The exhaust of a robot vacuum's fan leaves a square nozzle and blows at a grille in the rear panel. A soft collar on the nozzle's end should guide the jet and take some of its noise. The nozzle is 18 × 18 mm outside, with an opening of 14.8 × 14.8 mm and walls of 1.6 mm. The panel is curved: opposite the nozzle, its inner face is about 8.5 mm away on one side and 6 mm on the other. The fan stands on rubber mounts, and nothing may carry its vibration to the panel. The air is warm and filtered. The collar is fitted before the fan goes in. Each robot has one, 200,000 in a year.

Foam absorbs sound and weighs almost nothing on the nozzle, so the collar is cut from 5 mm self-adhesive foam on a steel-rule die.

Its thickness is set by the panel. With 5 mm, about 1 mm stays free at the nearest place, so the fan cannot pass its vibration on. The price is a gap through which some air escapes sideways inside the robot.

The window is 16 × 15.4 mm, slightly larger than the nozzle's opening, so that foam does not hang into the jet and throttle it. The band round it is 3 mm wide, and the outside measures 22 × 21.4 mm, a little beyond the nozzle.

The glue therefore grips only a narrow strip of the nozzle's end: 1.6 mm along the bottom and 1 mm on the other sides. Whether this holds in warm air over the robot's life has to be tested.

CAD program (CadQuery, mm):

```python
"""Silencer."""

import cadquery as cq

FAN_Z = 42.4
FAN_H = 18
NOZZLE = (7, 25, 131)


def rect(x0, x1, y0, y1, r, height, grow=0.0):
    """A block with rounded upright edges, grown outwards all round."""
    return (
        cq.Workplane("XY", origin=((x0 + x1) / 2, (y0 + y1) / 2, 0))
        .rect(x1 - x0 + 2 * grow, y1 - y0 + 2 * grow)
        .extrude(height)
        .edges("|Z")
        .fillet(r + grow)
    )


window = (NOZZLE[0] + 1, NOZZLE[1] - 1, FAN_Z + 1.6, FAN_Z + FAN_H - 1)
width = 3
thick = 5

gasket = rect(*window, 2, thick, width).cut(rect(*window, 2, thick))

result = gasket
```
